The mill's front housing is a bent skin of 1.5 mm steel that needs a plate to close its left end and hold it to the machine.

The skin ends 198.5 mm from the machine's middle. Its outer line, as distance forward of the bulkhead's rear face and height above the bench, runs through (0, 416), (48.5, 416), (131, 239), (68, 118) and (68, 20). The three corners between the ends are rounded by 16, 40 and 40 mm, from the top.

The bulkhead has a side flange 198 mm from the middle, with M4 threads 15 mm forward, at heights of 55, 215 and 375 mm. Behind the plate the cabinet's side cover begins, with its outer face 202.5 mm from the middle; the two should look like one surface. The cover ends at a height of 316 mm. Above it the lid stands 7 mm behind the plate, and bares the plate's rear edge when it opens.

People touch this corner and wipe it with detergent or 70% ethanol. It carries the light housing only. 300 are needed a year.

This plate closes the housing's end, and it is also the corner that hands meet. I cut it by laser from 4 mm mild steel S235, which brings its outer face level with the side cover.

The outline repeats the skin's outer line, so the weld between them can be dressed flush. The outer edges are then rounded by 3 mm, which a 1.5 mm sheet could not offer. One millimetre of square edge remains beside the weld, so dressing the seam does not spoil the radius. The rear edge gets no such radius, because it meets the flat side cover there. That holds only up to a height of 316 mm: the 100 mm above lie bare when the lid is open, just where hands reach in. Left sharp, that edge could cut, and so could the inner one, because the bulkhead's bend curves away from it. I therefore round all edges of the plate's rear face by 0.5 mm, which widens the seam beside the side cover by no more than that.

Three 4.5 mm holes take M4 screws into the bulkhead's flange, spread over 320 mm of height. Between plate and flange lies 0.5 mm for the paint. The plate is powder-coated after it has been welded to the skin.

The part in build123d (millimetres):

```python
"""Left cheek. Its inner face is x = 0, 198.5 mm left of the machine's middle.
The bulkhead's rear face is y = -183, with the front towards -y; z is the height above the bench."""

from math import radians, tan
from build123d import *

UP = (0, 0, 1)
RIGHT = (1, 0, 0)
CLEAR = {3: 3.4, 4: 4.5, 5: 5.5, 6: 6.6}
FOOT_H = 20
CHEEK_T = 4
CHEEK_R = 3
REAR_R = 0.5  # hands reach the rear edges when the lid is open
DECK_FRONT = -183
CONSOLE_Z = 416
LEAN = 25
NOSE, KNEE = (-314, 239), (-251, 118)
SHOULDER = (NOSE[0] + (CONSOLE_Z - NOSE[1]) * tan(radians(LEAN)), CONSOLE_Z)
SHELL, SHELL_RADII = [(DECK_FRONT, CONSOLE_Z), SHOULDER, NOSE, KNEE, (KNEE[0], FOOT_H)], [16, 40, 40]
WALL_SCREW_Y, CHEEK_SCREWS_Z = DECK_FRONT - 15, (55, 215, 375)


def at(point, way, across=None):
    return Plane(point, x_dir=across, z_dir=way).location


def holes(points, d, deep, way=UP):
    """Holes in the piece in hand, to that depth on both sides of each point."""
    with Locations(*[at(p, way) for p in points]):
        Cylinder(d / 2, 2 * deep, mode=Mode.SUBTRACT)


side = -1

with BuildPart() as cheek:
    with BuildSketch(Plane.YZ):
        with BuildLine():
            FilletPolyline(*SHELL, radius=SHELL_RADII)
            Polyline(SHELL[-1], (DECK_FRONT, FOOT_H), SHELL[0])
        make_face()
    extrude(amount=CHEEK_T, dir=(side, 0, 0))
    outside = cheek.faces().sort_by(lambda face: side * face.center().X)[-1]
    fillet(outside.edges().sort_by(Axis.Y)[:-1], CHEEK_R)
    fillet(cheek.faces().sort_by(Axis.Y)[-1].edges(), REAR_R)
    holes([(0, WALL_SCREW_Y, z) for z in CHEEK_SCREWS_Z], CLEAR[4], CHEEK_T, RIGHT)

result = cheek.part
```
